Between a piston rod's shoulder, 5.92 mm across, and its piston sits a collar that carries a ring magnet, 11.5 x 8 x 4 mm, with a rubber washer, 10 x 8 x 1 mm, to take up its play; switches outside the 12 mm aluminium bore must sense the field. Measured from the shoulder, the rod continues as a 5 mm tail, threaded M5 from 5.8 mm on, and the piston clamps the stack with about 800 N. The front face also strikes a soft bumper ring, 6.5 to 9.8 mm across, when the slide's stop screw is backed off. Each slide has two rods of equal length but only one magnet, so 3,000 collars a year serve both, in oil-free air.

The collar must not short the magnet's field, which rules out ordinary steel. Brass C360 is non-magnetic and turns quickly from bar.

A hub 7.9 mm across centres the magnet. The front flange is 11.5 mm, as wide as the magnet, so it covers the whole bumper ring and still clears the bore by 0.25 mm a side. It is 2.4 mm thick.

The length is 7.2 mm. Behind the flange that leaves 4.8 mm for 4 mm of magnet and a washer squeezed from 1 to 0.8 mm. The piston bears on the hub's end, so the brittle magnet feels only the rubber and never the clamp.

The 800 N reaches the rod's shoulder on a narrow ring, from 5.3 to 5.92 mm: 5.5 mm², so about 146 MPa, the highest stress in the part. The lead-in at the bore is kept to 0.1 mm to save that area. Without a magnet the same collar is simply a spacer.

The model, in OpenSCAD:

```openscad
// Magnet seat.

$fn = 96;

// on turned edges; at the bore, where the rod's shoulder bears on a narrow ring
LEAD = 0.3;
SMALL_LEAD = 0.1;
SEAT_D = 11.5;
SEAT_FLANGE = 2.4;
SEAT_L = 7.2;
SEAT_BORE = 5.1;
MAGNET_BORE = 8;
SEAT_HUB_D = MAGNET_BORE - 0.1;

r = SEAT_D / 2;
hub = SEAT_HUB_D / 2;
bore = SEAT_BORE / 2;

// The outline (radius, z) of a round piece.
rotate_extrude()
    polygon([
        [bore + SMALL_LEAD, 0],
        [r - LEAD, 0],
        [r, LEAD],
        [r, SEAT_FLANGE],
        [hub, SEAT_FLANGE],
        [hub, SEAT_L - LEAD],
        [hub - LEAD, SEAT_L],
        [bore, SEAT_L],
        [bore, SMALL_LEAD]
    ]);
```
